This is the load-carrying wheel body for a driven wheel of a 15 kg garden robot. Datum: axle axis at the tyre's outer face; z outward, mm.

- Drive: a steel hexagon 18.8 across flats, from z -52 to -31.7. An M6 screw from outside clamps the wheel against its end.
- A rubber tyre is moulded on afterwards: running face at R 103, with lugs out to R 112.8, z 0 to -56.
- A cap covers the outside. Its four hooks, 14 wide and 90° apart, catch outward at R 77 behind a face at z -16.
- A fixed bearing housing of Ø23 ends at z -57, and the body's side is at z -63.
- Loads: 74 N of weight, and 8 N·m when the wheel jams.
- Wet grass, mud, stones, frost in storage.
- 40,000 a year, two to a machine.

A jammed wheel puts 8 N·m into the hub. On a 19 mm hexagon engaged over 19 mm, that would be about 4.7 MPa if it bore evenly. It does not: the steel is parallel, with 0.1 mm of play a side at the socket's floor and 0.3 mm at its mouth, so it bears on its edges near the floor. On six strips there, 1 mm wide and 5 mm long, at a lever of 4.4 mm, 8 N·m gives about 60 MPa. PA6-GF30 holds about 100 MPa when wet, so it carries this, but the edges bed in a little. It is injection moulded, and everything draws along the axle, without slides.

The hexagonal socket is 19 mm across flats at its floor and opens by 0.6° a side toward its mouth, for release. The floor is 3 mm thick and is clamped by the screw. The hexagon takes the torque; the screw gets only what friction under its head passes on.

A cone leads from the hub out to a 3 mm web at z -13, and the web to a rim of R 99. That leaves 4 mm of rubber under the running face. Behind the web, 12 ribs, about 2 mm thick at their free edge and 2.6 mm at the web, join hub and rim and carry torque and weight between them.

Four slots in the web, 14.6 mm wide, let the cap's hooks through. The hub ends at z -50.7, over 6 mm clear of the bearing housing.

CAD program (build123d, mm):

```python
"""Wheel."""

import math
from build123d import *

WALL = 3
RIB = 1.8
WHEEL_W = 56
RIM_R = 99
WHEEL_WEB_Z, HEX_AF = -13, 19


def slope(degrees):
    return math.tan(math.radians(degrees))


def oblong(x0, x1, y0, y1, r=0):
    return [(x0, y0, r), (x1, y0, r), (x1, y1, r), (x0, y1, r)]


def hexagon(af):
    return [polar(af / math.sqrt(3), 60 * k) for k in range(6)]


def inward(points):
    """The inward normal of each side; side k runs from corner k to the next."""
    sides = [Vector(q[0] - p[0], q[1] - p[1]).normalized() for p, q in zip(points, points[1:] + points[:1])]
    way = math.copysign(1, sum(p[0] * q[1] - q[0] * p[1] for p, q in zip(points, points[1:] + points[:1])))
    return [Vector(-s.Y, s.X) * way for s in sides], way


def moved_in(points, by):
    """The outline with its sides moved inward, all alike or each by its own amount; corner radii stay concentric."""
    by = by if isinstance(by, list) else [by] * len(points)
    (normals, way), out = inward(points), []
    for k, p in enumerate(points):
        m, n, a, b = normals[k - 1], normals[k], by[k - 1], by[k]
        det = m.X * n.Y - m.Y * n.X
        r = max(p[2] - math.copysign(1, det * way) * (a + b) / 2, 0.6) if len(p) > 2 and p[2] else 0
        out.append((p[0] + (a * n.Y - b * m.Y) / det, p[1] + (b * m.X - a * n.X) / det, r))
    return out


def ring_of(points, z=0, plane=Plane.XY):
    """The outline as a wire of lines and corner arcs, at the height z over the plane."""
    corners = []
    for k, p in enumerate(points):
        here, before, after = (Vector(q[0], q[1], z) for q in (p, points[k - 1], points[(k + 1) % len(points)]))
        u, v, r = (before - here).normalized(), (after - here).normalized(), p[2] if len(p) > 2 else 0
        half = math.acos(u.dot(v)) / 2
        spots = [here + u * r / math.tan(half), here + (u + v).normalized() * (r / math.sin(half) - r), here + v * r / math.tan(half)] if r else [here]
        corners.append([plane.from_local_coords(s) for s in spots])
    edges = []
    for c, following in zip(corners, corners[1:] + corners[:1]):
        edges += [Edge.make_three_point_arc(*c)] if len(c) == 3 else []
        edges.append(Edge.make_line(c[-1], following[0]))
    return Wire(edges)


def stack(tiers, plane=Plane.XY, ruled=True):
    """A loft through (height, outline) tiers."""
    return Solid.make_loft([ring_of(points, z, plane) for z, points in tiers], ruled)


def prism(points, z0, z1, draft=0, plane=Plane.XY):
    """The outline, drawn from z0 to z1; with draft it narrows toward z1."""
    if draft:
        return stack([(z0, points), (z1, moved_in(points, abs(z1 - z0) * slope(draft)))], plane)
    return Solid.extrude(Face(ring_of(points, z0, plane)), plane.z_dir * (z1 - z0))


def across(profile, y0=-260, y1=260, wall=0):
    """A side profile (x, z), drawn along y from y0 to y1."""
    return prism(moved_in(profile, wall) if wall else profile, -y1, -y0, plane=Plane.XZ)


def turned(profile, at=(0, 0, 0)):
    """A half section (r, z), revolved about z."""
    return Pos(*at) * Solid.revolve(Face(ring_of(profile, plane=Plane.XZ)), 360, Axis.Z)


def rib(a, b, tip, root, t=RIB, plane=Plane.XY):
    """A rib from a to b, t thick at its tip and drafted toward its root."""
    n = Vector(a[1] - b[1], b[0] - a[0]).normalized() * t / 2
    return prism([(p[0] + s * n.X, p[1] + s * n.Y) for p, s in ((a, 1), (b, 1), (b, -1), (a, -1))], tip, root, -0.6, plane)


def shaped(*solids, within=(), less=()):
    """The union of the solids, trimmed to each body in within, less the others."""
    with BuildPart() as body:
        add(solids)
        for limit in within:
            add(limit, mode=Mode.INTERSECT)
        if less:
            add(less, mode=Mode.SUBTRACT)
    return body.part


def cut(*solids):
    add(solids, mode=Mode.SUBTRACT)


HUB_END_Z, SNAP_R, SNAP_W = -31.7, 77, 14
SNAP_ANGLES = (0, 90, 180, 270)
WHEEL_RIBS = 12

inner, web = 2 - WHEEL_W, WHEEL_WEB_Z
with BuildPart() as wheel:
    add(turned([(3.3, HUB_END_Z + WALL), (12, HUB_END_Z + WALL), (15, web, 3), (80.5, web), (81, -WALL), (RIM_R, -WALL), (RIM_R + 0.6, inner), (RIM_R - 2, inner), (RIM_R - WALL, -2 * WALL),
                (84, -2 * WALL), (83.4, web - WALL), (17.5, web - WALL), (14.4, HUB_END_Z), (13.2, HUB_END_Z - 19), (3.3, HUB_END_Z - 19)]))
    for k in range(WHEEL_RIBS):
        add(Rot(0, 0, 360 / WHEEL_RIBS * (k + 0.5)) * shaped(rib((12, 0), (RIM_R, 0), inner, -4), within=[across([(13, HUB_END_Z - 16), (40, -38), (RIM_R - 1.5, inner + 4), (RIM_R - 1.5, -5), (82, -5), (82, web - 1), (16.5, web - 1), (13, HUB_END_Z)])]))
    cut(prism(hexagon(HEX_AF), HUB_END_Z, HUB_END_Z - 20, -0.6))
    cut(*[Rot(0, 0, a) * prism(oblong(SNAP_R - 4, SNAP_R, -SNAP_W / 2 - 0.3, SNAP_W / 2 + 0.3), web - WALL - 0.1, web + 1) for a in SNAP_ANGLES])

result = wheel.part
```
